We need a cover for the steering bearing at the front left and rear right wheels. It presses the split outer ring shut, gives a rotary seal its track and limits the steering.

Zero is the axis at the ring's lower face; x outboard, angles anticlockwise from above. The ring is 55 across. Above: a collar 61.8 across ends at z 0.5, and the bracket's face at z 8.5 has eight M4 threads on 80 from 22.5° and a 5 mm dowel at 180°. An M5 switch passes at x 41. Below: a turning drum with a floor at z -7.5, a rim 84 across up to z -2 and a 39 mm neck. It holds a 70 x 78 x 5 seal and a 5 mm pin at radius 30, up to z -4. The pin stands at 180° and may travel from 90° to 248°, then must stop within about a degree.

Clamping 12 kN, stop torque 45 N m, sand nearby. Four a year.

Seal track, clamp and stop in one piece call for a hard, strong alloy: turned 7075-T6, hard anodised so that the seal's lip and stray sand don't wear the nose.

- The socket is 62 mm across, over the collar. Its floor meets the ring, while the rim ends at z 8, 0.5 mm short of the bracket. So the eight M4 screws load the ring alone, 1.5 kN each.
- The nose is 70 mm across and ends at z -7, 0.5 mm off the drum's floor. Its 45 mm bore clears the neck.
- The stop is an arc slot in the nose, 6 mm wide and 3.5 deep, with its end centres at 90° and 248°. The 5 mm pin has 0.5 mm more at each end, which is 1° at radius 30. At 45 N m it presses with 1.5 kN on 5 x 3 mm: 100 MPa.
- Screw heads are sunk, so the outside stays clear for the drum.

CAD program (FreeCAD, mm):

```python
"""Mirrored bearing cap. The ring's lower face, zero in the brief, lies at z = -37 here."""

import math
import FreeCAD as App
import Part
from FreeCAD import Vector


def ring(circle, count, first=0):
    """Points evenly spaced on a bolt circle."""
    return [(circle / 2 * math.cos(a), circle / 2 * math.sin(a)) for a in (math.radians(first + 360 * k / count) for k in range(count))]


CLEAR = {3: 3.4, 4: 4.5, 5: 5.5, 6: 6.6, 8: 9}
COUNTERBORE = {3: (6, 3.3), 4: (7.5, 4.2), 5: (10, 5.3), 6: (11, 6.5)}  # diameter, depth
EDGE = 0.5  # lead-in chamfers and shoulder radii
DOWEL_CLEAR = 5.1
STEER_OUT, STEER_IN = 90, 68  # degrees that the stop pin may travel to either side of STOP_ANGLE; it lands 1 degree past each
BOSS_UNDER = -28.5
ROLLER_W = 10
ROLLER_TOP = -27
ROLLER_UNDER = ROLLER_TOP - ROLLER_W
OUTER_SHOULDER = 45
CAP_GAP = 0.5  # the cap stands off boss and collar, 0.3 at least, so its screws (1.2 N m) press the split outer ring shut; liquid gasket fills the gap
CAP_SOCKET = 62
CAP_D, CAP_UNDER, CAP_NOSE_D, CAP_NOSE = 90, -36, 70, -44
CAP_CIRCLE = 80
CAP_HOLES = ring(CAP_CIRCLE, 8, 22.5)
BEARING_CAP = [  # corners (r, z, radius) or (r, z, -chamfer)
    (CAP_NOSE_D / 2, CAP_NOSE, -EDGE),
    (CAP_NOSE_D / 2, CAP_UNDER, EDGE),
    (CAP_D / 2, CAP_UNDER, -EDGE),
    (CAP_D / 2, BOSS_UNDER - CAP_GAP, -EDGE),
    (CAP_SOCKET / 2, BOSS_UNDER - CAP_GAP, -EDGE),
    (CAP_SOCKET / 2, ROLLER_UNDER, EDGE),
    (OUTER_SHOULDER / 2, ROLLER_UNDER, -EDGE),
    (OUTER_SHOULDER / 2, CAP_NOSE, -EDGE),
]
STOP_R = 30
STOP_ANGLE = 180
STOP_SLOT_W = 6
STOP_SLOT_DEPTH = 3.5
CAP_DOWEL = ring(CAP_CIRCLE, 1, STOP_ANGLE)
HOME_AT = (41, 0)
HOME_D = 5


def half_section(points):
    """A face in the XZ plane through square corners, each rounded or chamfered."""
    corners = [Vector(r, 0, z) for r, z, size in points]
    turns = []
    for k, here in enumerate(corners):
        size = points[k][2]
        back = (corners[k - 1] - here).normalize()
        on = (corners[(k + 1) % len(corners)] - here).normalize()
        first, last = here + back * abs(size), here + on * abs(size)
        if size > 0:
            centre = first + on * size
            middle = centre + (here - centre).normalize() * size
            turn = Part.Arc(first, middle, last).toShape()
        else:
            turn = Part.makeLine(first, last)
        turns.append((first, turn, last))
    edges = []
    for k, (first, turn, last) in enumerate(turns):
        edges += [turn, Part.makeLine(last, turns[(k + 1) % len(turns)][0])]
    return Part.Face(Part.Wire(edges))


def drill(part, points, z, d, depth, way=-1):
    """Holes from height z, upwards (1) or downwards (-1)."""
    return part.cut([Part.makeCylinder(d / 2, depth, Vector(x, y, z), Vector(0, 0, way)) for x, y in points])


def counterbore(part, points, z, size, depth, way=-1):
    part = drill(part, points, z, CLEAR[size], depth, way)
    return drill(part, points, z, *COUNTERBORE[size], way)


def polar(r, angle, z):
    a = math.radians(angle)
    return Vector(r * math.cos(a), r * math.sin(a), z)


def arc_slot(r, start, end, width, z):
    """A face along an arc about the Z axis, with round ends."""
    inner, outer, middle = r - width / 2, r + width / 2, (start + end) / 2
    start_tip = polar(r, start, z) + polar(width / 2, start - 90, 0)
    end_tip = polar(r, end, z) + polar(width / 2, end + 90, 0)
    arcs = [
        Part.Arc(polar(outer, start, z), polar(outer, middle, z), polar(outer, end, z)),
        Part.Arc(polar(outer, end, z), end_tip, polar(inner, end, z)),
        Part.Arc(polar(inner, end, z), polar(inner, middle, z), polar(inner, start, z)),
        Part.Arc(polar(inner, start, z), start_tip, polar(outer, start, z)),
    ]
    return Part.Face(Part.Wire([a.toShape() for a in arcs]))


def make_bearing_cap():
    """The other hand, for the rear left and front right wheels; it is mirrored below. Its hard-anodised nose is the seal's track."""
    part = half_section(BEARING_CAP).revolve(Vector(0, 0, 0), Vector(0, 0, 1), 360)
    part = counterbore(part, CAP_HOLES, CAP_UNDER, 4, BOSS_UNDER - CAP_UNDER, 1)
    part = drill(part, [HOME_AT], BOSS_UNDER, CLEAR[HOME_D], BOSS_UNDER - CAP_UNDER)
    part = drill(part, CAP_DOWEL, BOSS_UNDER, DOWEL_CLEAR, BOSS_UNDER - CAP_UNDER)
    # the stop pin runs here
    slot = arc_slot(STOP_R, STOP_ANGLE - STEER_IN, STOP_ANGLE + STEER_OUT, STOP_SLOT_W, CAP_NOSE)
    return part.cut(slot.extrude(Vector(0, 0, STOP_SLOT_DEPTH)))


result = make_bearing_cap().mirror(Vector(0, 0, 0), Vector(0, 1, 0))
Part.show(result)
```
